- The part is a toy skier's arm, bent at the elbow. It swings about 20° as the skier poles.
- Datum: shoulder axis, with the upper arm hanging straight down.
- Shoulder: a shaft 4.15 mm across corners. Bushes on both sides leave a slot of 8.4 mm.
- Hand: a pin of the same size, 20.5 mm forward and 65.5 mm down. It also holds a ski pole that lies 0.2 mm beside the arm.
- Load: about 3.5 N along the pole if a child holds the arm, and more for a moment near the crank's dead centre.
- Kit rules: 8 mm thick, 4.4 mm holes on an 8 mm pitch, 6 mm from outer hole to edge, and edges that can join other blocks.
- 200,000 a year for 100,000 robots. The same piece must fit left and right.

The hand lies 68.6 mm from the shoulder. A straight row on an 8 mm pitch has holes at 64 and 72 mm and misses it. Two straight rows that meet at 45° reach it and give the bent elbow: seven holes above, five below, with the bend 5 mm from the nearest hole of each. The shoulder uses the second hole from the top, the hand the second from the tip.

ABS, injection moulded, suits both the running holes and the press-fit pegs. The block has a 2 mm web in the middle plane, a rim of about 1.1 mm, a ring round each hole and ribs along both rows. A short rib joins these at the elbow, where no hole stiffens it.

Both faces are alike, so one mould serves both arms. Oval pegs stand at alternate holes along the edges and one at each end. All twelve holes are 4.4 mm wide, as the kit's rule asks, with rings alike. Nothing on the skier needs a wider one, and a peg 4.43 mm high would be about 2 mm loose in a hole of 6.4 mm.

CAD program (CadQuery, mm):

```python
"""Arm block. The shoulder hole is the origin; the upper arm hangs along -y and the forearm turns toward -x."""

from math import cos, radians, sin, tan
import cadquery as cq

PITCH = 8
HOLE = 4.4
PEG = 4.36
PEG_OVER_LANDS = 4.43
PEG_RELIEVED = 4  # along the row
PEG_LENGTH = 3.4  # one length on every piece; it seats in every hole and socket
PEG_POCKET = (2.1, 1.8)
PEG_WEB = 1.6
LEAD_IN = 0.3
SEAT = 2.8  # the straight part of a hole
DRAFT = 1
FINE_DRAFT = 0.6
RING_DRAFT = 1.5
BLOCK = 8  # thickness of a block
MARGIN = 6  # from an outer hole to the block's edge
RIM = 1.1
WEB = 2
RING = 7.1
RIB = 2
RIB_HEIGHT = 2.3
ARM_BEND = 45
UPPER_HOLES = 7
LOWER_HOLES = 5
ELBOW_GAP = 5  # from the bend to the next hole
UPPER_ARM = (UPPER_HOLES - 2) * PITCH + ELBOW_GAP
X, Y = cq.Vector(1, 0, 0), cq.Vector(0, 1, 0)


def polar(radius, angle):
    return cq.Vector(radius * cos(radians(angle)), radius * sin(radians(angle)), 0)


def place_at(body, place, angle):
    """Turn a body about z, then move it from the origin to its place."""
    return body.rotate((0, 0, 0), (0, 0, 1), angle).translate(place)


def bore_core(diameter, mouth):
    """The core of a hole from z = mouth down to z = 0: a lead-in and a straight seat, with draft beyond the seat."""
    r = diameter / 2
    end_r = r - (mouth - SEAT) * tan(radians(DRAFT))
    return (
        cq.Workplane("XZ")
        .polyline([(0, mouth), (r + LEAD_IN, mouth), (r, mouth - LEAD_IN), (r, mouth - SEAT), (end_r, 0), (0, 0)])
        .close()
        .revolve(360, (0, 0, 0), (0, 1, 0))
    )


def relieved_peg():
    """A peg along x from the origin that grips toward +z and -z and has room along y. It is cored from both faces."""
    pocket = (
        cq.Workplane("XY", origin=(0.3 + PEG_POCKET[0] / 2, 0, PEG_WEB / 2))
        .rect(*PEG_POCKET)
        .extrude(PEG)
    )
    return (
        cq.Workplane("YZ", origin=(-0.5, 0, 0))
        .ellipse(PEG_RELIEVED / 2, PEG_OVER_LANDS / 2)
        .extrude(PEG_LENGTH + 0.5)
        .faces(">X")
        .edges()
        .chamfer(LEAD_IN)
        .cut(pocket)
        .cut(pocket.mirror("XY"))
    )


def waffle_block(outline, holes, ribs, pegs):
    """A block: rim, web in the middle, a ring round each hole, ribs from ring to ring, and pegs (place, angle) on the edges."""
    depth = (BLOCK - WEB) / 2
    block = cq.Workplane("XY").polyline(outline).close().extrude(BLOCK / 2, taper=DRAFT)
    pocket = (
        cq.Workplane("XY")
        .polyline(outline)
        .close()
        .offset2D(-RIM, "intersection")
        .extrude(depth, taper=FINE_DRAFT)
        .mirror("XY")
        .translate((0, 0, BLOCK / 2))
    )
    rings = (
        cq.Workplane("XY", origin=(0, 0, WEB / 2))
        .pushPoints([(h.x, h.y) for h in holes])
        .circle(RING / 2 + depth * tan(radians(RING_DRAFT)))
        .extrude(depth, taper=RING_DRAFT)
    )
    block = block.cut(pocket).union(rings)
    for middle, length, angle in ribs:
        rib = cq.Workplane("XY", origin=(0, 0, WEB / 2)).rect(length, RIB).extrude(RIB_HEIGHT)
        block = block.union(place_at(rib, middle, angle))
    core = bore_core(HOLE, BLOCK / 2)
    for hole in holes:
        block = block.cut(core.translate(hole))
    block = block.union(block.mirror("XY"))
    edge_peg = relieved_peg()
    for place, angle in pegs:
        block = block.union(place_at(edge_peg, place, angle))
    return block


elbow, along, below = cq.Vector(0, -UPPER_ARM, 0), polar(1, 270 - ARM_BEND), polar(1, -ARM_BEND)
upper = [cq.Vector(0, (1 - k) * PITCH, 0) for k in range(UPPER_HOLES)]
lower = [elbow + along * (ELBOW_GAP + k * PITCH) for k in range(LOWER_HOLES)]
top, tip = upper[0] + Y * MARGIN, lower[-1] + along * MARGIN
mitre = polar(MARGIN / cos(radians(ARM_BEND / 2)), -ARM_BEND / 2)
outline = [top + X * MARGIN, top - X * MARGIN, elbow - mitre, tip - below * MARGIN, tip + below * MARGIN, elbow + mitre]
ribs = [
    ((top + elbow) * 0.5, (top - elbow).Length - RIM, 90),
    ((tip + elbow) * 0.5, (tip - elbow).Length - RIM, 90 - ARM_BEND),
    (elbow, RIB + 1, 90 - ARM_BEND / 2),
]
pegs = [(top, 90), (tip, 270 - ARM_BEND)]
pegs += [(h + X * MARGIN, 0) for h in upper[::2]] + [(h - X * MARGIN, 180) for h in upper[1::2]]
pegs += [(h + below * MARGIN, -ARM_BEND) for h in lower[::2]] + [(h - below * MARGIN, 180 - ARM_BEND) for h in lower[1::2]]

result = waffle_block(outline, upper + lower, ribs, pegs)
```
